The feet of a 152 g toy robot, 120 mm high, must keep it standing on a 10° slope. Each foot is two halves that enclose the leg's ankle. This is the left foot's outer half. Origin: the sole under the ankle, x outward, -y to the toes, in mm.

- Ankle axis along x at z 15.3. The leg ends in an eye 6.8 wide, centred on x 0, with a bore of 4.7 and a radius of 7.6. Its 6.7 wide shank tilts 30° each way.
- A rubber ring, bore 11, cord 1.5, lies on the eye's outer face and supplies the friction: about 100 N mm, with the ring squeezed 20%.
- The inner half has a 4.5 socket for the ankle's pivot, to x -4.6, and a 4.4 socket, 0.8 deep, at y -10.6, z 5.9. A 2 mm tapping screw comes through each.
- 15 N sideways at the sole.
- Room: 12 outward from the seam at x 0, 40 long, 28 high.
- 100,000 a year.

A foot that keeps the toy upright wants weight and length, so it is zinc, die cast in a hot chamber. It reaches 23 forward and 12 back from the ankle. Walls are 1, and the room inside is open toward the seam, with 2° of draft.

The ankle pin is cast on, 4.2 to 4.6 across. It passes the eye and enters the other half by 1.2, so it is held at both ends. The sideways push gives 15 x 15.3 = 230 N mm, or about 28 N/mm² in the pin round its pilot hole.

A ring-shaped seat at x 4.6 leaves 1.2 for the 1.5 cord, which is the 20% squeeze. Crossed ribs centre the ring and brace the pin. The top slot opens 54° each way, for the tilt plus half the shank.

The toe boss ends in a 4.2 spigot and takes the second screw. The seam face stays 0.1 back, so that pin and boss set the fit. A raised sole edge, a broken ring and an instep tab finish the outside.

The model, in CadQuery:

```python
"""Left outer boot."""

import math
import cadquery as cq

ankle_z = 15.3
mould_draft, least_draft = 1, 0.7
core_draft = 2  # inside the zinc castings
play = 0.1  # a side, between hard pieces that locate each other
lead_in = 0.3
zinc_pilot_d = 1.8
boss_d = 4.2
spigot_h = 0.8  # a boss enters the tube of the other half
relief = 0.3
eye_w = 6.8
ankle_pin_d = 4.4
ankle_spigot = 1.2
ring_bore = 11
ring_room = 1.2
ring_seat_r, ring_seat_w = 5.3, 1.5
boot_half_w, boot_lean, boot_edge_r = 10.3, 3, 2
boot_top_r, heel_y = 9.6, 11.7
instep_top, instep_foot, toe_joint = (-9.6, 21), (-13, 13), (-4.2, 0)
sole_band_h, sole_band_proud = 4.3, 0.4
boot_slot_w, boot_slot_angle, boot_gap = 7.3, 54, 0.1
boot_ring_z, boot_ring_r, boot_ring_w, boot_ring_gap = 11.7, 5.9, 1.3, 2.4
instep_tab_w, instep_tab_l, instep_tab_proud = 8, 5.4, 0.5
toe_y = -7.4
toe_rows = [(-1, 9.4, 16, 2.6, 0), (3, 9.4, 15.8, 2.6, 0), (6.5, 9.3, 14.6, 2.6, 0), (9.5, 8.9, 12.4, 2.6, 0),
            (11.8, 7.7, 9.4, 2.6, 0), (13.1, 5.2, 6, 2.5, 0), (13.6, 2, 2.5, 2.2, 0)]
toe_screw_at = (-10.6, 5.9)
boot_wall = 1


def sin(angle):
    return math.sin(math.radians(angle))


def cos(angle):
    return math.cos(math.radians(angle))


def tan(angle):
    return math.tan(math.radians(angle))


def pin_x(at, d, x0, x1, taper=core_draft):
    """A round pin or hole, d across at start, that narrows on its way."""
    length = x1 - x0
    return cq.Solid.makeCone(d / 2, d / 2 - length * tan(taper), length, cq.Vector(x0, *at), cq.Vector(1, 0, 0))


def bar(workplane, w, h, length, taper=mould_draft, r=0.0):
    """A rib, pad or pocket, w by h on the workplane, that narrows on its way."""
    ends = []
    for along, less in ((0, 0), (length, length * tan(taper))):
        end = cq.Sketch().rect(w - 2 * less, h - 2 * less)
        if r:
            end = end.vertices().fillet(r - less).reset()
        ends.append(end.moved(cq.Location(cq.Vector(0, 0, along))))
    return workplane.placeSketch(*ends).loft(ruled=True)


def turned(start, *points):
    """A body of revolution about the line along X from start, through (radius, distance) points."""
    return (
        cq.Workplane("XY", origin=start)
        .polyline([(along, radius) for radius, along in points])
        .close()
        .revolve(360, (0, 0, 0), (1, 0, 0))
    )


def beyond(plane):
    """All that lies in front of a plane."""
    return cq.Workplane(plane).rect(80, 80).extrude(80)


def oval(z, a, b, n, rise, y=0.0):
    """A level section, a by b from its centre; n = 2 is an ellipse, more is fuller; its sides stand higher by rise."""
    points = []
    for angle in range(90, 450, 15):
        r = (abs(cos(angle)) ** n + abs(sin(angle)) ** n) ** (-1 / n)
        points.append(cq.Vector(a * r * cos(angle), y + b * r * sin(angle), z + rise * (r * cos(angle)) ** 2))
    return cq.Wire.assembleEdges([cq.Edge.makeSpline(points, periodic=True, parameters=list(range(25)))])


def evenly(rows, step=1.2):
    """Rows at even steps, on curves that pass through the given ones and never overshoot them."""
    steps = [math.dist(a[:2], b[:2]) for a, b in zip(rows, rows[1:])]
    rates = [[(v - u) / h for u, v in zip(a, b)] for a, b, h in zip(rows, rows[1:], steps)]
    slopes = [rates[0], *([2 * p * q / (p + q) if p * q > 0 else 0 for p, q in zip(a, b)] for a, b in zip(rates, rates[1:])), rates[-1]]
    out, count = [], round(sum(steps) / step)
    for i in range(count + 1):
        s, k = i * sum(steps) / count, 0
        while k < len(steps) - 1 and s > steps[k]:
            s, k = s - steps[k], k + 1
        t, h = s / steps[k], steps[k]
        out.append([(1 + 2 * t) * (1 - t) ** 2 * a + t * (1 - t) ** 2 * h * p + t * t * (3 - 2 * t) * b + t * t * (t - 1) * h * q
                    for a, b, p, q in zip(rows[k], rows[k + 1], slopes[k], slopes[k + 1])])
    return out


def lofted(rows, y=0.0):
    return cq.Solid.makeLoft([oval(*row, y) for row in evenly(rows)])


def grown(rows, by):
    """The rows of a surface that lies that far outside the given one."""
    out = []
    for k, (z, a, b, n, rise) in enumerate(rows):
        before, after = rows[max(k - 1, 0)], rows[min(k + 1, len(rows) - 1)]
        way = cq.Vector(after[0] - before[0], (before[1] + before[2] - after[1] - after[2]) / 2, 0).normalized() * by
        out.append((z + way.y, a + way.x, b + way.x, n, rise))
    return out


def pilot(start, depth, d=zinc_pilot_d):
    """A cored pilot hole for a tapping screw, with its lead-in."""
    r = d / 2
    return turned(start, (0, -0.5), (r + lead_in, -0.5), (r + lead_in, 0), (r, lead_in), (r - depth * tan(least_draft), depth), (0, depth))


def screw_boss(start, length, taper=core_draft):
    """A boss that stands on its wall, length away, and passes the seam at start with a chamfered spigot."""
    r = boss_d / 2
    return turned(start, (0, -spigot_h), (r - lead_in, -spigot_h), (r, lead_in - spigot_h), (r, 0), (r + length * tan(taper), length), (0, length))


def boot_side(inset):
    """The boot's leaning side face."""
    return cq.Plane(origin=(boot_half_w - inset, 0, 0), xDir=(0, 1, 0), normal=(cos(boot_lean), 0, sin(boot_lean)))


def sole_plane(inset):
    return cq.Plane(origin=(0, 0, inset), xDir=(0, 1, 0), normal=(-sin(core_draft if inset else mould_draft), 0, 1))


def boot_upper(inset):
    """The ankle block of the +X half, or with an inset the room in it."""
    r = boot_top_r
    back, ledge = (r * cos(8), ankle_z + r * sin(8)), (-r * sin(50), ankle_z + r * cos(50))
    slope = (toe_joint[0] - instep_foot[0]) / instep_foot[1]
    instep = [instep_foot] if inset else [instep_top, instep_foot]
    outline = cq.Workplane("XY").moveTo(*back).threePointArc((0, ankle_z + r), ledge)
    for point in [*instep, (toe_joint[0] + 4 * slope, -4), (back[0] + (back[1] + 4) * tan(8), -4)]:
        outline = outline.lineTo(*point)
    side = cq.Face.makeFromWires(outline.close().val())
    for corner, radius in [(instep_foot, 3.5), (ledge, 8)] if inset else [(instep_foot, 2.6), (instep_top, 2.4), (ledge, 1)]:
        nearest = cq.selectors.NearestToPointSelector((*corner, 0))
        side = side.fillet2D(radius, cq.Workplane(obj=side).vertices(nearest).vals())
    profile = side.outerWire()
    if inset:
        profile = profile.offset2D(-inset, "arc")[0]
    length = 13
    end = profile.offset2D(-length * tan(core_draft if inset else mould_draft), "intersection")[0]
    block = cq.Solid.makeLoft([profile, end.moved(cq.Location(cq.Vector(0, 0, length)))])
    return (
        cq.Workplane(obj=block.moved(cq.Location(cq.Plane.named("YZ", (-1, 0, 0)))))
        .cut(beyond(boot_side(inset)))
        .faces(">X")
        .edges()
        .filter(lambda e: e.Center().z > -2)
        .fillet(boot_edge_r - inset * 1.1)
    )


def boot_toe(inset):
    return lofted(grown(toe_rows, -inset) if inset else toe_rows, toe_y)


def boot_slot():
    """Where the leg's eye comes through the top."""
    reach = boot_top_r + 3
    return (
        cq.Workplane("YZ", origin=(-1, 0, 0))
        .polyline([(0, ankle_z), *[(reach * sin(a), ankle_z + reach * cos(a)) for a in (boot_slot_angle, 0, -boot_slot_angle)]])
        .close()
        .extrude(boot_slot_w / 2 + 1, taper=core_draft)
    )


def boot_room(inset):
    return boot_upper(inset).union(cq.Workplane(obj=boot_toe(inset))).intersect(beyond(sole_plane(inset)))


def boot_half():
    """The plain +X half, from the point of the sole under the ankle."""
    # raised edge of the sole
    slope, heel = (toe_joint[0] - instep_foot[0]) / instep_foot[1], heel_y + sole_band_proud
    band = (
        cq.Workplane("YZ", origin=(-1, 0, 0))
        .polyline([(toe_joint[0] + 1.4 + slope, -1), (heel + 0.2, -1), (heel - 0.4, sole_band_h),
                   (toe_joint[0] + 1.4 - slope * sole_band_h, sole_band_h)])
        .close()
        .extrude(13, taper=mould_draft)
        .cut(beyond(boot_side(-sole_band_proud)))
        .faces(">X")
        .edges(">Y")
        .fillet(1.6)
    )
    # broken ring
    ring_at = (boot_half_w - 1.5, 0, boot_ring_z)
    ring = (
        cq.Workplane("YZ", origin=ring_at)
        .circle(boot_ring_r)
        .circle(boot_ring_r - boot_ring_w)
        .extrude(2)
        .cut(cq.Workplane("XY", origin=ring_at).box(6, 3 * boot_ring_r, boot_ring_gap))
        .cut(beyond(boot_side(-relief)))
    )
    # instep tab
    top, foot = cq.Vector(0, *instep_top), cq.Vector(0, *instep_foot)
    instep = cq.Plane(origin=(top + foot) * 0.5 + (top - foot) * 0.04, xDir=(1, 0, 0), normal=cq.Vector(1, 0, 0).cross(top - foot))
    tab = bar(cq.Workplane(instep).workplane(offset=-0.6), instep_tab_w + 0.5, instep_tab_l + 0.2, instep_tab_proud + 0.6, 12, 1.1)
    return (
        boot_upper(0)
        .union(cq.Workplane(obj=boot_toe(0)))
        .union(band)
        .union(ring)
        .union(tab)
        .intersect(beyond(sole_plane(0)))
        .intersect(beyond(cq.Plane.named("YZ", (boot_gap, 0, 0))))
        .cut(boot_room(boot_wall))
        .cut(boot_slot())
    )


ankle_at = (0, ankle_z)


def make_outer_boot():
    """The half with the O-ring's seat, the ankle pin and the toe boss, on whose ends the other half is screwed."""
    pin_end, r, seat = -eye_w / 2 - ankle_spigot, ankle_pin_d / 2, eye_w / 2 + ring_room
    ring_seat = cq.Workplane(obj=pin_x(ankle_at, 2 * (ring_seat_r + ring_seat_w), seat, 12, -core_draft)).cut(
        cq.Workplane(obj=pin_x(ankle_at, 2 * ring_seat_r, seat, 12))
    )
    inside = (
        turned((0, *ankle_at), (0, pin_end), (r - 0.4, pin_end), (r - 0.1, pin_end + lead_in),
               (r + 0.1, eye_w / 2), (r + 0.3, 12), (0, 12))
        .union(ring_seat)
    )
    for w, h in ((ring_bore - 2 * play, 1), (1, ring_bore - 2 * play)):  # ribs that brace the pin and centre the ring
        inside = inside.union(bar(cq.Workplane("YZ", origin=(eye_w / 2 + lead_in, *ankle_at)), w, h, 9, -core_draft))
    inside = inside.union(screw_boss((0, *toe_screw_at), 12)).intersect(boot_trim())
    return (
        boot_half()
        .union(inside)
        .cut(pilot((-spigot_h, *toe_screw_at), 5))
        .cut(pilot((pin_end, *ankle_at), 5))
    )


def boot_trim():
    """A body that ends inside the boot's side wall; bosses are trimmed to it."""
    return boot_room(boot_wall / 2).union(
        cq.Workplane("XY").box(5, 12, 12, centered=False).translate((-5.5, -6, ankle_z - 6))
    )


result = make_outer_boot()
```
